Two cameras look out of a robot's sheet-metal brow, and they need a mount that keeps water out of the electronics behind. The brow is 2 mm thick and leans back 15 degrees from upright; the cameras must look 15 degrees below the horizon. Across the brow from the mount's middle, a depth camera of 90 × 25 × 24 mm is centred at +17 mm, with M3 threads 22.5 mm to either side of its centre, and a small one of 30 × 22 × 20 mm at -46, with threads at 11.5 mm. Each has a USB-C plug in the centre of its back, which needs a 13 mm way, and an O-ring of 14 × 1.5 mm round it. M3 screws hold the mount to the brow 71.5 mm either side of the middle. The brow's cut-out is 132.6 mm wide and 36.5 mm high along the slope, centred on the same middle. It gets rain from the spray. Build 60 a year.

Leaning back 15 degrees and looking down 15 makes 30 degrees between brow and line of sight. A tilted pocket behind a flat flange is awkward to fold or mill, but at 60 a year it prints in PA12 powder without a tool.

The flange is 152 × 42 × 3 mm and covers the cut-out. It has no seal of its own, so it is bedded on the brow in polyurethane sealant, all round the cut-out and round both screws. Their heads stand in the spray and their holes lead through the brow, so both screws also get sealant in their holes and under their heads. The pocket is 128 × 26 mm inside, with 2 mm walls and a 3 mm back, about 27 mm deep on its axis. Its lower wall slopes 15 degrees down toward the opening, so water runs out by itself.

The cameras bear on the back wall and are screwed from behind through 3.4 mm holes. Each plug has its 13 mm way, in a recess 17.4 mm wide and 1.1 deep. The 1.5 mm O-ring stands 0.4 mm proud of that, and the camera's own screws squeeze it shut.

The four holes for those screws lie 11.5 and 22.5 mm from the plugs' centres, outside the O-rings' 8.5 mm radius. Left dry, they let water that creeps in behind a camera follow a screw into the electronics. So each screw goes in with polyurethane sealant in its hole and under its head, and gets fresh sealant whenever a camera is changed.

The model, in CadQuery:

```python
"""Camera bezel. The flange lies on the brow; the pocket looks down at the path, and drains itself."""

import cadquery as cq

SIDES = (1, -1)
SKIN = 2
CLEAR = {3: 3.4, 4: 4.5, 5: 5.5, 6: 6.6, 8: 9, 10: 11, 12: 13}  # clearance holes, ISO 273
BROW_LEAN = 15
BEZEL, BEZEL_BOX, BEZEL_SCREW_X, CAMERA_X, EYE_X = (152, 42, 3), (132, 30, 25), 71.5, 17, -46
CAMERA_DOWN, CAMERA_TAPS, EYE_TAPS = 15, 22.5, 11.5  # with 58 degrees of view the floor is seen from 0.7 m on
CAMERA_WAY, CAMERA_RING, CAMERA_RING_ROOM = 13, (14, 1.5), 1.1  # a USB-C plug passes, and an O-ring seals round it


def holes(d, spots, plane, reach=5):
    """Cutters for holes square to the workplane, reaching as far to either side of each spot."""
    return plane.pushPoints(spots).circle(d / 2).extrude(reach, both=True)


CAMERA_TILT = BROW_LEAN + CAMERA_DOWN
POCKET = cq.Plane(cq.Location((0, 0, -SKIN / 2), (CAMERA_TILT, 0, 0)))  # the cameras' line of sight, in the bezel
CAMERA_SCREWS = [(x - s * taps, 0) for x, taps in ((CAMERA_X, CAMERA_TAPS), (EYE_X, EYE_TAPS)) for s in SIDES]
CAMERA_FLOOR = 3 - BEZEL_BOX[2]

w, h, deep = BEZEL_BOX
back = cq.Workplane(POCKET).workplane(offset=-deep)
floor = cq.Workplane(POCKET).workplane(offset=CAMERA_FLOOR)

flange = cq.Workplane("XY").box(*BEZEL, centered=(True, True, False)).edges("|Z").fillet(2)
above = cq.Workplane("XY").box(2 * w, 2 * w, 4 * deep, centered=(True, True, False))
bezel = (
    back.placeSketch(cq.Sketch().rect(w, h).vertices().fillet(2))
    .extrude(2 * deep)
    .cut(above)
    .union(flange)
    .cut(floor.rect(w - 4, h - 4).extrude(2 * deep))
)

# Polyurethane sealant goes under the flange, and in the holes and under the heads of all six screws
bezel = bezel.cut(holes(CLEAR[3], [(s * BEZEL_SCREW_X, 0) for s in SIDES], cq.Workplane("XY")))
bezel = bezel.cut(holes(CLEAR[3], CAMERA_SCREWS, back))
ways = [(x, 0) for x in (CAMERA_X, EYE_X)]
bezel = bezel.cut(holes(CAMERA_WAY, ways, floor))
bezel = bezel.cut(holes(CAMERA_RING[0] + 2 * CAMERA_RING[1] + 0.4, ways, floor, CAMERA_RING_ROOM))

result = bezel
```
